- First piece below a robot's upper-arm rotation drive. It carries the elbow and all beyond it.
- Datum: the drive's output face, z toward the hand.
- Drive: a 55 mm hub that may be gripped 1 mm deep, with four M5 threads on a 38 mm circle at 45 degrees. A flat loom, gathered to 4.3 mm, leaves its centre.
- Elbow socket: a beam 20 wide, y = 6 to 26, starting at z = 14 with corners of 3 mm radius. Its flat back lies at x = 1, and two M8 screws come from +x at y = 16, z = 24 and 45.
- A shell with a 62.4 mm bore sits round the drive's end of the piece, with M3 screws at x = ±31, z = 4. Beyond z = 10 it leaves x = ±12 and y up to 30, as far as z = 60.
- Elbow torque about x: 72 N m held. Sideways bending: 42 N m.
- Four a year.

A round foot and an off-centre upright in one piece avoid a joint where the bending is greatest. I mill it from a 7075 block; four a year justify nothing else.

The foot is 62 across and 7 thick, with a 1 mm rim that grips the hub. The upright's back stands at x = -9, because the M5 heads reach to -9.2.

Two M8 screws alone would let the beam creep under elbow torque. So the upright has a 3 mm lip on each side, and the beam lies in a channel of 20.02. Over 37 mm of straight contact, 72 N m presses on the lips with about 105 MPa at the ends, and the screws only clamp.

Behind the channel 10 mm remain, enough thread for M8. Sideways, the section through the first screw hole has a modulus of 300 mm³: 42 N m gives about 140 MPa, even if the beam helps nothing.

An 8 mm hole in the centre lets the loom through.

The model, in CadQuery:

```python
"""Humerus flange."""

import math
import cadquery as cq

HUMERAL_AT = 135
UPPER_ARM = 300

PILOT = 1
TRUE = 0.02
ARM_HUB = 55
ARM_BOLTS = (38, 4, 5)  # output: circle, count, thread
PITCH = {2: 0.4, 2.5: 0.45, 3: 0.5, 4: 0.7, 5: 0.8, 6: 1, 8: 1.25, 10: 1.5}
CLEARANCE = {2: 2.4, 2.5: 2.9, 3: 3.4, 4: 4.5, 5: 5.5, 6: 6.6, 8: 9, 10: 11}

HUMERUS = UPPER_ARM - HUMERAL_AT
FLANGE_D, FLANGE_T, TANG_X, BEAM_Y, BEAM_X, TANG_END, LAP_SCREWS = 62, 7, (-9, 1), (6, 26), 15, 54, (24, 45)
TANG_LIP = 3  # the elbow socket's beam lies between two lips, which take its moment: 105 MPa at 72 N m

beam_mid = sum(BEAM_Y) / 2
beam_width = BEAM_Y[1] - BEAM_Y[0]
tang_width = TANG_X[1] + TANG_LIP - TANG_X[0]
point = 1 / math.tan(math.radians(59))  # drill point's height per radius

disc = (
    cq.Workplane("XY", origin=(0, 0, -PILOT))
    .circle(FLANGE_D / 2)
    .extrude(PILOT + FLANGE_T)
)
recess = cq.Workplane("XY", origin=(0, 0, -PILOT)).circle(ARM_HUB / 2).extrude(PILOT)

tang = (
    cq.Workplane("XY", origin=(TANG_X[0] + tang_width / 2, beam_mid, FLANGE_T))
    .rect(tang_width, beam_width + 2 * TANG_LIP)
    .extrude(TANG_END - FLANGE_T)
    .edges("|Z")
    .fillet(1)
)
beam = (
    cq.Workplane("YZ", origin=(TANG_X[1], beam_mid, (FLANGE_T + 2 + HUMERUS) / 2))
    .rect(beam_width + TRUE, HUMERUS - FLANGE_T - 2)
    .extrude(BEAM_X - TANG_X[1])
    .edges("|X")
    .fillet(5.5)
)

output_bolts = (
    cq.Workplane("XY")
    .polarArray(ARM_BOLTS[0] / 2, 180 / ARM_BOLTS[1], 360, ARM_BOLTS[1])
    .circle(CLEARANCE[ARM_BOLTS[2]] / 2)
    .extrude(FLANGE_T)
)
lap_screws = (
    cq.Workplane("YZ", origin=(TANG_X[0], 0, 0))
    .pushPoints([(beam_mid, z) for z in LAP_SCREWS])
    .circle(8 / 2)
    .extrude(TANG_X[1] - TANG_X[0])
)

# M3, tapped 6 deep from the rim
rim, tap_r, drill_r = FLANGE_D / 2, 3 / 2, (3 - PITCH[3]) / 2
drill_end = rim - 6 - 2 * PITCH[3]
radial_screw = (
    cq.Workplane("XY", origin=(0, 0, FLANGE_T / 2 + 0.5))
    .polyline([
        (rim, 0),
        (rim, tap_r),
        (rim - 6, tap_r),
        (rim - 6, drill_r),
        (drill_end, drill_r),
        (drill_end - drill_r * point, 0),
    ])
    .close()
    .revolve(360, (0, 0), (1, 0))
)

centre_hole = (
    cq.Workplane("XZ")
    .polyline([(0, 0), (4, 0), (4, FLANGE_T + 1), (0, FLANGE_T + 1 + 4 * point)])
    .close()
    .revolve(360, (0, 0), (0, 1))
)

flange = (
    disc.cut(recess)
    .union(tang)
    .cut(beam)
    .cut(output_bolts)
    .cut(lap_screws)
    .cut(radial_screw)
    .cut(radial_screw.mirror("YZ"))
    .cut(centre_hole)
)

result = flange
```
